Six thin rods link the arms of a food-handling delta robot to its platform, and this is the long middle of one. The pivots at a rod's ends are 850 mm apart. An end fitting takes up the first 18 mm from each pivot axis, and is turned to suit whatever section is chosen here. The rod is free to turn at both pivots and carries up to 1375 N in push or pull. It is thrown about at several g, so every gram counts, and it is hosed down daily with foam and water at 80 °C. Yearly need: 300.

Buckling decides the section, since both ends are free to turn. In stainless 316 a 12 × 1 mm tube buckles at π² × 193 000 × 527 / 850² = 1390 N, which is no margin over 1375. A 14 × 1 tube has 868 mm⁴ and holds 2290 N, a factor of 1.67. Plain compression is only 1375 / 41 = 34 MPa, so a thicker wall would mostly add mass.

Carbon fibre would be lighter, but it needs glued ends, which I don't trust in hot alkaline foam. Steel can be welded to its fittings and polished into one smooth surface.

The piece is tube sawn to 850 - 2 × 18 = 814 mm, about 0.27 kg, with no holes or other features.

CAD program (FreeCAD, mm):

```python
"""Rod tube."""

import FreeCAD as App
import Part
from FreeCAD import Vector

ROD_L = 850
ROD_D = 14
EYE_NECK = 18
ROD_WALL = 1


def ring(bore, outside, z0, z1):
    base = Vector(0, 0, z0)
    outer = Part.makeCylinder(outside / 2, z1 - z0, base)
    inner = Part.makeCylinder(bore / 2, z1 - z0, base)
    return outer.cut(inner)


tube = ring(ROD_D - 2 * ROD_WALL, ROD_D, EYE_NECK, ROD_L - EYE_NECK)

result = tube
Part.show(result)
```
